Design the first link of a wafer robot's arm, a closed room for its belt. Heights are from the column's top face, distances from the shoulder axis. The column's 52 mm neck rises to 13.5 and carries a fixed pulley, 59 mm across, up to 30.5. A 77 mm drive plate, 5 thick, sits above at 31.5 and turns the link with up to 23 N m. At 146 mm stands the elbow spindle, foot 26 mm, with a rim 36 x 1.5 at 7.5 and a hose barb towards the shoulder at 11; a cap screwed on from below holds it. Its 29 mm pulley has a 44 mm flange, whose 50 mm brim passes over the link at 39. The 16 mm belt passes two 20 mm idlers, 73 mm out and about 19 either side. The controller swings the link between -60 and +80 degrees; a 6 mm pin, 8 high at radius 31.5, must stop it one degree past either end. The next link passes at 41.5. 300 a year.

Both joints' axes must be parallel, because the arm's straightness hangs on them. I mill the link from one 6061 plate and bore the shoulder plate's seat and the spindle's in one set-up. Two faces square the axes: the ledge under the drive plate, which looks up, and the seat of the spindle's rim, which looks down. So the rim's seat is faced in that same set-up too, by a 25 mm T-slot cutter with a 12 mm neck, let down through the 26 mm bore.

It tapers from 82 mm at the shoulder to 55.5 at the elbow, following the belt. The body is 31 mm high with a 5 mm floor, open on top for a 2 mm lid that lies on a step. The walls are 9.5 mm at the shoulder and 5.25 at the elbow, but under 3 beside the idlers. The thick end forms the ledge under the drive plate.

A skirt reaches 6.5 mm down round the column's neck. An arc groove in it, 7 mm wide and 7.5 deep, takes the stop pin and has room for a bumper at each end.

Two 7 mm posts on the floor carry the idlers' axles. A groove in the floor leads the hose down to the spindle's barb, and a slot lets the spindle come in from below with its barb fitted.

The model, in FreeCAD:

```python
"""Inner link. x runs from the shoulder axis to the elbow; z = 0 is the body's underside, 7.5 above the column's top face.

In the capital names that end in _Z or _TOP, the column's top face is at 409.5.
"""

import math
import FreeCAD as App
import Part
from FreeCAD import Vector

UP = Vector(0, 0, 1)
DOWN = Vector(0, 0, -1)
CENTRE = [(0, 0)]


def polar(r, angle, about=(0, 0)):
    return about[0] + r * math.cos(math.radians(angle)), about[1] + r * math.sin(math.radians(angle))


def circle_of(d, count, start=0, about=(0, 0)):
    return [polar(d / 2, start + 360 * k / count, about) for k in range(count)]


def shifted(points, du=0, dv=0):
    return [(u + du, v + dv) for u, v in points]


def at_height(z, points):
    return [Vector(x, y, z) for x, y in points]


PITCH = {2.5: 0.45, 3: 0.5}
EDGE = 0.3  # broken edge of the step under the lid
FIT = 0.04  # play of a pilot, off the shaft
DRILL_POINT = 0.3  # length of a 118 degree point, in drill diameters
AT3_PITCH, AT3_BACK, AT3_STRETCH = 3, 0.6, 1.0005
REACH_RANGE = (-60, 80)
HEAD_SHOULDER_D = 52
REACH_STOP_R = 31.5
STOP_PIN_D = 6
STOP_GROOVE_W = 7
STOP_GROOVE_H = 7.5
BUMPER_ANGLE = 40
STOP_OVERRUN = 1 + math.degrees(math.asin(STOP_PIN_D / 2 / REACH_STOP_R))  # a bumper meets the pin one degree past the controller's limit
BUMPER_FACES = (-REACH_RANGE[1] - STOP_OVERRUN, -REACH_RANGE[0] + STOP_OVERRUN)
LINK_L = 146
SHOULDER_D, ELBOW_D, LINK_EDGE = 82, 55.5, 0.5
SKIRT_Z = 410.5
INNER_Z = 417
INNER_TOP = 448
INNER_LID_T = 2
INNER_LID_Z = INNER_TOP - INNER_LID_T
STEP_RUN_OUT = 3  # the broken edge round the lid ends this far from the rim at the elbow
INNER_FLOOR_Z, SHOULDER_ROOM_D, ELBOW_ROOM_D, INNER_HOSE_WAY, INNER_HOSE_WAY_Z = 422, 63, 45, 46, 418.4
CAP_SCREWS = circle_of(42, 6, 30)
INNER_LID_SCREWS = [(x, s * y) for x, y in ((30, 34), (118, 26.6)) for s in (-1, 1)]
SHOULDER_TEETH, ELBOW_TEETH, INNER_BELT_TEETH, INNER_IDLER_X = 62, 31, 146, 73
SHOULDER_PLATE_D = 77
SHOULDER_PLATE_Z = 441
SHOULDER_RIM_SCREWS = [polar(34.75, a) for a in range(80, 281, 50)]
SPINDLE_FOOT_D = 26
SPINDLE_RIM_ROOM = 36.5
SPINDLE_RIM_T = 1.5
NIPPLE_WAY = 17  # a slot in the floor: the spindle comes in from below with its hose barb pressed in
INNER_IDLER_D, INNER_IDLER_THROW, INNER_IDLER_ROOM = 20, 1.25, 25  # throw: of its eccentric; room: in its link
IDLER_POST_D = 7
IDLER_POST_H = 7


def pitch_r(teeth):
    return teeth * AT3_PITCH / (2 * math.pi)


def belt_length(wheels):
    """The length of the pitch line round wheels (x, y, r; r < 0 on the belt's back), anticlockwise from the first one's far side."""
    legs, heading = [], -math.pi / 2
    for a, b in zip(wheels, wheels[1:] + wheels[:1]):
        span = math.dist(a[:2], b[:2])
        lean = math.asin((a[2] - b[2]) / span)
        leave = math.atan2(b[1] - a[1], b[0] - a[0]) + lean
        legs += [abs(a[2]) * (math.copysign(1, a[2]) * (leave - heading) % math.tau), span * math.cos(lean)]
        heading = leave
    return sum(legs) + legs[0]


def link_wheels(first, second, idler_d, idler_x, belt_teeth):
    """A link's pulleys, and its two idlers set in until the belt is taut."""
    low, high = 10, 30
    for _ in range(40):
        y, r = (low + high) / 2, -idler_d / 2 - AT3_BACK
        wheels = [(0, 0, pitch_r(first)), (idler_x, -y, r), (LINK_L, 0, pitch_r(second)), (idler_x, y, r)]
        low, high = (y, high) if belt_length(wheels) > belt_teeth * AT3_PITCH * AT3_STRETCH else (low, y)
    return wheels


INNER_WHEELS = link_wheels(SHOULDER_TEETH, ELBOW_TEETH, INNER_IDLER_D, INNER_IDLER_X, INNER_BELT_TEETH)
INNER_IDLERS = [w[:2] for w in INNER_WHEELS[1::2]]
INNER_POSTS = shifted(INNER_IDLERS, INNER_IDLER_THROW)


def arc(points, z):
    return Part.Arc(*at_height(z, points)).toShape()


def band_face(circles, z=0):
    """The face that a taut band round circles (x, y, r), taken anticlockwise, encloses."""
    ring = list(zip(circles, circles[1:] + circles[:1]))
    normals = [math.degrees(math.atan2(b[1] - a[1], b[0] - a[0]) - math.acos((a[2] - b[2]) / math.dist(a[:2], b[:2]))) for a, b in ring]
    edges = []
    for (a, b), n, m in zip(ring, normals, normals[1:] + normals[:1]):
        edges += [Part.LineSegment(Vector(*polar(a[2], n, a), z), Vector(*polar(b[2], n, b), z)).toShape(),
                  arc([polar(b[2], n + k * ((m - n) % 360) / 2, b) for k in range(3)], z)]
    return Part.Face(Part.Wire(edges))


def drill(places, d, depth, way=DOWN):
    return [Part.makeCylinder(d / 2, depth, p, way) for p in places]


def blind(places, d, depth):
    """A drilled hole that ends in the drill's point."""
    return [Part.makeCylinder(d / 2, depth, p, DOWN).fuse(
        Part.makeCone(d / 2, 0, DRILL_POINT * d, p + DOWN * depth, DOWN)) for p in places]


def core_d(m):
    return round(20 * (m - PITCH[m])) / 20


def tap(places, m, depth):
    """A blind thread, with its core hole three pitches deeper."""
    return drill(places, m, depth) + blind(places, core_d(m), depth + 3 * PITCH[m])


def hose_way(length, z):
    """A groove in a link's floor that leads the hose to the spindle at its far end."""
    end, r = LINK_L - 6, 7 / 2
    return band_face([(end - length + r, 0, r), (end - r, 0, r)], z)


def inner_room(z):
    return band_face([(0, 0, SHOULDER_ROOM_D / 2), (LINK_L, 0, ELBOW_ROOM_D / 2)], z)


def stop_groove(z):
    """The stop pin runs here, between the bumpers in its ends."""
    a, b = BUMPER_FACES[0] - BUMPER_ANGLE, BUMPER_FACES[1] + BUMPER_ANGLE
    r, w = REACH_STOP_R, STOP_GROOVE_W / 2
    middle = (a + b) / 2
    return Part.Face(Part.Wire([
        arc([polar(r + w, a), polar(r + w, middle), polar(r + w, b)], z),
        arc([polar(r + w, b), polar(w, b + 90, polar(r, b)), polar(r - w, b)], z),
        arc([polar(r - w, b), polar(r - w, middle), polar(r - w, a)], z),
        arc([polar(r - w, a), polar(w, a - 90, polar(r, a)), polar(r + w, a)], z),
    ]))


z, floor, posts = INNER_Z, INNER_FLOOR_Z - INNER_Z, INNER_POSTS
height, lid_z, skirt_z = INNER_TOP - z, INNER_LID_Z - z, SKIRT_Z - z

link = band_face([(0, 0, SHOULDER_D / 2), (LINK_L, 0, ELBOW_D / 2)]).extrude(UP * height)
rims = [e for e in link.Edges if min(abs(e.CenterOfMass.z), abs(e.CenterOfMass.z - height)) < 0.01]
link = link.makeChamfer(LINK_EDGE, rims)
link = link.fuse(Part.makeCylinder(SHOULDER_D / 2 - 0.6, -skirt_z, Vector(0, 0, skirt_z))).removeSplitter()

# the lid lies on this step and slides out from under the elbow
step_end = LINK_L - STEP_RUN_OUT
step = Part.makeBox(2 * LINK_L, 2 * SHOULDER_D, INNER_LID_T, Vector(step_end - 2 * LINK_L, -SHOULDER_D, lid_z))
link = link.cut(step).removeSplitter()
ledge = [e for e in link.Edges if abs(e.CenterOfMass.z - lid_z) < 0.01 and e.CenterOfMass.x < step_end - 1]
link = link.makeChamfer(EDGE, ledge)
link = link.cut(step.translated(Vector(STEP_RUN_OUT, 0, 0))).removeSplitter()

room = [inner_room(floor).extrude(UP * (height - floor))]
room += drill(at_height(floor, posts), INNER_IDLER_ROOM, height - floor, UP)
for tool in room:
    link = link.cut(tool)
for p in at_height(floor, posts):
    link = link.fuse(Part.makeCylinder((IDLER_POST_D - FIT) / 2, IDLER_POST_H, p))
link = link.removeSplitter()

elbow = [(LINK_L, 0)]
cuts = [hose_way(INNER_HOSE_WAY, INNER_HOSE_WAY_Z - z).extrude(UP * (INNER_FLOOR_Z - INNER_HOSE_WAY_Z))]
cuts += drill(at_height(lid_z, CENTRE), SHOULDER_PLATE_D, INNER_LID_Z - SHOULDER_PLATE_Z)
cuts += drill(at_height(skirt_z, CENTRE), HEAD_SHOULDER_D + 1, INNER_FLOOR_Z - SKIRT_Z, UP)
cuts.append(stop_groove(skirt_z).extrude(UP * STOP_GROOVE_H))
cuts += drill(at_height(0, elbow), SPINDLE_FOOT_D, floor, UP)
cuts.append(hose_way(NIPPLE_WAY, 0).extrude(UP * floor))
cuts += drill(at_height(0, elbow), SPINDLE_RIM_ROOM, SPINDLE_RIM_T - FIT / 2, UP)  # the cap clamps the spindle's rim
cuts += drill(at_height(0, shifted(CAP_SCREWS, LINK_L)), 2.5, floor, UP)
cuts += tap(at_height(SHOULDER_PLATE_Z - z, SHOULDER_RIM_SCREWS) + at_height(lid_z, INNER_LID_SCREWS), 2.5, 6)
cuts += tap(at_height(floor + IDLER_POST_H, posts), 3, IDLER_POST_H)
for tool in cuts:
    link = link.cut(tool)

result = link.removeSplitter()
Part.show(result)
```
